A camera arch rolls from side to side under a drone. Two upper rollers press on its outer rim, to take up play, and keep it from wandering fore and aft. Design that roller.

The arch is a pair of 2 mm aluminium plates with their outer faces 26 mm apart and an outer radius of 140 mm. A rubber sleeve, 26 mm long, 14.7 mm bore and 18 mm outside, will be stretched over your roller as its tread. The roller's axis lies 148.7 mm from the arch's centre, so the rubber is squeezed by 0.3 mm.

A fixed 5 mm axle spans two frame plates, 34 mm apart. The roller turns on two 5 × 11 × 5 mm ball bearings, one at each end, with a 1 mm shim outside each. Loads are about 40 N on the tread and 35 N endways in a hard landing. It must run quietly. Sixty a year.

Quiet running and light loads suit acetal, turned from bar. Tread, flanges and one bearing seat are cut in one chucking, so they run true together. The second seat follows in a collet.

The frame leaves 34 − 2 × 1 = 32 mm between shims. I make the roller 31.8 mm long, for 0.2 mm of end play.

The tread is 15 mm across, so the sleeve stretches by 0.3 mm and grips. Flanges 26.3 mm apart guide the arch with 0.3 mm of play in all. They are 21 mm across, which laps each plate's rim by 10.5 − 8.7 = 1.8 mm, yet the rubber can still be stretched over them. At 2.75 mm thick, they carry the endways load.

The bearing seats are 10.92 mm, a 0.08 mm press that the soft plastic accepts, and 5 mm deep to take the whole bearing. A 9 mm bore between them leaves a shoulder for the outer rings and clears the axle.

CAD program (CadQuery, mm):

```python
"""Roller."""

import cadquery as cq

THIN = 2
LEAD_IN = 0.3
BEARING_D = 11
BEARING_W = 5
PRESS_PLASTIC = 0.08
HEAD_GAP = 34
ARCH_GAP = 22
ROLLER_D, ROLLER_FLANGE, ROLLER_BORE, ROLLER_SIDE, SHIM_T = 15, 21, 9, 0.15, 1
ROLLER_END_PLAY = 0.2
ROLLER_L = HEAD_GAP - 2 * SHIM_T - ROLLER_END_PLAY


def roller_body(rim):
    """A roller with a bearing seat at each end; rim is its outline from the middle to one end."""
    end, seat_r = ROLLER_L / 2, (BEARING_D - PRESS_PLASTIC) / 2
    half = [*rim, (seat_r + LEAD_IN, end), (seat_r, end - LEAD_IN), (seat_r, end - BEARING_W), (ROLLER_BORE / 2, end - BEARING_W)]
    return (
        cq.Workplane("XZ")
        .polyline(half + [(r, -z) for r, z in reversed(half)])
        .close()
        .revolve(360, (0, 0), (0, 1))
    )


tread = ARCH_GAP / 2 + THIN + ROLLER_SIDE

result = roller_body([(ROLLER_D / 2, tread), (ROLLER_FLANGE / 2, tread), (ROLLER_FLANGE / 2, ROLLER_L / 2)])
```
